When the motor lets go of a prosthetic thumb's tendon, a spring at the knuckle must open the thumb again. It should give at least 15 N mm with the thumb straight, and no more than 45 N mm at the full bend of 60 degrees, since the motor works against it. Measured from the middle of the knuckle's axis, with y toward the palm side and z toward the tip, it sits round a 6 mm hub between x = 1 and 7, in a pocket of 4.25 mm radius. One end bears on the moving link's wall at y = -4.05, which is 4.1 mm high; the other slides onto a fixed floor at z = -4.05 that runs out toward the palm side. Each year 20 are fitted, and the spring is to be drawn with the joint bent by 12 degrees.

The room is a ring about 1.2 mm deep and 6 mm long, which suits a torsion spring of round wire. It is coiled from 0.7 mm spring steel at a mean radius of 3.7 mm.

With 6.25 turns, the rate is 206,000 × 0.7⁴ / (64 × 7.4 × 6.25) = 16.7 N mm per radian. Wound up by 65 degrees at fitting, it gives 19 N mm with the thumb straight and 36 N mm at 60 degrees. The wire then sees 32 × 36 / (π × 0.7³) = about 1,070 MPa in bending, which spring wire this thin bears.

Closing winds the coil tighter, to about 6.5 mm inside, still clear of the 6 mm hub. At a pitch of 0.72 mm the coil takes about 5 mm of the 6 mm length. The upper leg is 3.8 mm long, to fit under the pocket's top. The lower leg is 7.6 mm and lies along the open floor. Drawn at 12 degrees of bend, the coil has 6.28 turns.

The part in build123d (millimetres):

```python
"""Thumb knuckle spring."""

import math
from build123d import *

COIL = 3.7
WIRE = 0.7
TURNS = 6.25
SPRING_GAP = 0.02
SPRING_LEGS = (3.8, 7.6)
SPRING_FLOOR = 1
THUMB_KNUCKLE_POSE = 12


def spring_path(bent):
    """A return spring's centre line: the upper leg's tip, the coil, the lower leg's tip. The joint is bent so many degrees."""
    first, pitch, turns = SPRING_FLOOR + WIRE / 2 + 0.15, WIRE + SPRING_GAP, TURNS + bent / 360
    coil = Rot(-bent, 0, 0) * Location(Plane((first, 0, 0), x_dir=(0, -1, 0), z_dir=(1, 0, 0))) * Edge.make_helix(pitch, pitch * turns, COIL)
    return coil @ 0 - (coil % 0) * SPRING_LEGS[0], coil, coil @ 1 + (coil % 1) * SPRING_LEGS[1]


bent = THUMB_KNUCKLE_POSE

upper, coil, lower = spring_path(bent)
with BuildPart() as spring:
    with BuildSketch(Plane(upper, z_dir=coil % 0)):
        Circle(WIRE / 2)
    turns = math.ceil(TURNS)
    sweep(path=Wire([Edge.make_line(upper, coil @ 0), *(coil.trim(k / turns, (k + 1) / turns) for k in range(turns)), Edge.make_line(coil @ 1, lower)]))

result = spring.part
```
